- When power fails, this part lets a pin stop the rotor of a robot arm's joint. The joint turns 100 times slower than the rotor.
- Rotor shaft: 28 mm, up to 3,000 rpm.
- Pin: 3 mm, parallel to the shaft at radius 33 mm. It rises from 1 mm below the part's near face to 2.5 mm beyond it.
- The pin must catch within 70° of rotor turn.
- The part is squeezed between a wave spring (29 to 36 mm diameter, 500 N) and a flat washer (28 to 40 mm). It must hold 1 N m by friction and slip at about 3 N m, to spare the pin.
- Fixed posts begin at radius 38.5 mm.
- Dry, closed housing. 150 a year.

Six arms put a catch every 60° of rotor turn, which is 0.6° at the joint. At the pin's radius the gaps between them are wide enough for it to drop in well before the next arm arrives, when the rotor starts from rest.

The arms end at a radius of about 35.4 mm, past the pin's outer side at 34.5 and 3.1 mm short of the posts. The valleys go down to about 21 mm, just outside the washer's edge at 20, so the friction faces stay whole. The 28.3 mm bore turns freely on the shaft, because only friction may drive it. The washer presses back right opposite the spring, so it slips at 500 N x 0.2 x (16 + 16 mm) = 3.2 N m.

At slip the pin pushes with 3.2 / 0.033 = 97 N, little for a 1.5 mm sheet, and at that thickness the pin still stands 1 mm past the far face. I cut it by laser from stainless steel, which needs no coating that would wear off and change the friction. Tumbling takes off the burr.

The part in build123d (millimetres):

```python
"""Large brake star."""

import math
from collections import namedtuple
from build123d import *

XP = (1, 0, 0)
UP = (0, 0, 1)
PITCH = {2: 0.4, 2.5: 0.45, 3: 0.5, 4: 0.7, 5: 0.8, 6: 1, 8: 1.25, 10: 1.5, 12: 1.75}
STANDOFF_L = 20
SOLENOID_L = 10
SOLENOID_ANGLE = 240
STAR_T, STAR_ARMS, WAVE_H, SHIM_T, PRESSURE_T, HUB_H, ENCODER_H = 1.5, 6, 2.5, 1.5, 1, 5, 4.4
PRELOAD_H = 1
WaveSpring = namedtuple("WaveSpring", "outside inside thickness free newtons")
ShaftNut = namedtuple("ShaftNut", "thread pitch outside height slot")


class JointSize:
    """One size of joint. z is its axis, from the output toward the cap; the branch points to +x from z = 0."""

    def __init__(self, **sizes):
        self.__dict__.update(sizes)
        self.seat = self.gear_height - self.seam  # the reducer's flange meets the motor can
        self.ledge = self.seat + self.can_flange
        self.gear_end = self.seat + self.gear_depth
        self.stack_z = self.gear_end + 2 + self.winding
        self.stack_top = self.stack_z + self.stack
        self.can_end = self.stack_top + self.winding + 3
        self.can_top = self.can_end + self.bearing[2] + 2
        self.front_z = self.pilot[1] - self.bearing[2] - self.seam
        self.star_z = self.can_top + SOLENOID_L + 1.5
        self.shim_z = self.star_z - WAVE_H - SHIM_T
        self.clip_z = self.star_z + STAR_T + PRESSURE_T
        self.encoder_z = self.clip_z + self.clip[2]
        self.shaft_end = self.star_z + STAR_T + HUB_H
        self.board_z = self.can_top + STANDOFF_L
        self.nut_z = self.board_z + ENCODER_H
        self.tube_end = self.nut_z + self.nut.height + 0.5
        self.clip_eye = (-3.6 - self.bus_d / 2, 0, -self.bus_d / 2)  # from the top of its post
        self.disc_floor = self.front_z + self.seam - PRELOAD_H
        self.saddle_z = self.ledge + self.ledge_t / 2  # the screw of a cable saddle goes into the ledge
        self.rim = Plane(Location((0, 0, self.rim_z), (0, -self.slant, 0)))
        self.socket = Plane(origin=(self.branch, 0, 0), x_dir=UP, z_dir=XP).location


LARGE = JointSize(
    name="Large", r=60, branch_r=58, wall=4.5, seam=65.2, branch=70.7, rim_z=49.5, slant=11, top=73, top_r=60, crown=10,
    boss_at=52, boss_r=3.5, bosses={45: 54, 135: 40, 225: 40, 315: 54}, head_z=64, band=9.2,
    spigot_r=53.5, spigot_l=10, lip=(46, 12.7), thread=4, radial=(8, 5, 12), ledge_t=11,
    gear_d=110, gear_flange=9, gear_circle=102, gear_screws=12, gear_body=90, gear_height=21, gear_depth=14,  # size 25 unit
    out_d=76, out_circle=62, pilot=(48, 5), wave=(33, 45), seal_d=52, lengths=(20, 12),
    stator=(85, 63), stack=16, winding=5.5, rotor_bore=51, bearing=(30, 42, 7), shaft=(28, 24), tube=(22, 17),
    can_d=94, can_flange=3, standoff_at=41, brake_at=33, star=(20, 35.5), board=(92, 29), rings=(41, 27),
    clip=(26.6, 33, 1.5), nut=ShaftNut(20, 1, 32, 6, 4), preload=WaveSpring(41.5, 35, 0.4, 3, 150), post=30, bus_d=4,
    shim_d=40, spring=WaveSpring(36, 29, 0.5, 3.3, 500))  # the brake slips at 3.2 N m


def polar(radius, angle, z=None):
    x, y = radius * math.cos(math.radians(angle)), radius * math.sin(math.radians(angle))
    return (x, y) if z is None else (x, y, z)


def spaced(count, first=0):
    return [first + k * 360 / count for k in range(count)]


def drill(holes):
    """Cuts a table of holes into the part that is being built."""
    cutters = []
    for h in holes:
        mouth = Plane(origin=h.at, z_dir=h.along)
        cutter = Solid.make_cylinder(h.d / 2, h.tap or h.depth, mouth)
        if 0 < h.tap < h.depth:
            cutter += Solid.make_cylinder((h.d - PITCH[h.d]) / 2, h.depth, mouth)
        if h.sink:
            cutter += Solid.make_cone(h.sink / 2, h.d / 2, (h.sink - h.d) / 2, mouth)
        cutters.append(cutter)
    if cutters:
        add(cutters, mode=Mode.SUBTRACT)


def outline(corners, plane=Plane.XY):
    """A sketch through corners; a third number on a corner rounds it."""
    with BuildSketch(plane) as sketch:
        with BuildLine():
            Polyline(*[c[:2] for c in corners], close=True)
        make_face()
        for x, y, radius in (c for c in corners if len(c) > 2):
            fillet(sketch.vertices().sort_by_distance((x, y, 0))[0], radius)
    return sketch.sketch


def star_outline(j):
    hub, tip = j.star
    return [c for a in spaced(STAR_ARMS, SOLENOID_ANGLE + 180 / STAR_ARMS)
            for c in ((*polar(tip, a - 6), 0.8), (*polar(tip, a + 6), 0.8), (*polar(hub, a + 180 / STAR_ARMS), 3))]


corners = star_outline(LARGE)
thickness = STAR_T
holes = [(0, 0, LARGE.shaft[0] + 0.3)]
windows = ()
drilled = ()

with BuildPart() as piece:
    with BuildSketch():
        add(outline(corners))
        for window in windows:
            add(outline(window), mode=Mode.SUBTRACT)
        for d in sorted({h[2] for h in holes}):
            with Locations(*[h[:2] for h in holes if h[2] == d]):
                Circle(d / 2, mode=Mode.SUBTRACT)
    extrude(amount=thickness, dir=UP)
    drill(drilled)

result = piece.part
```
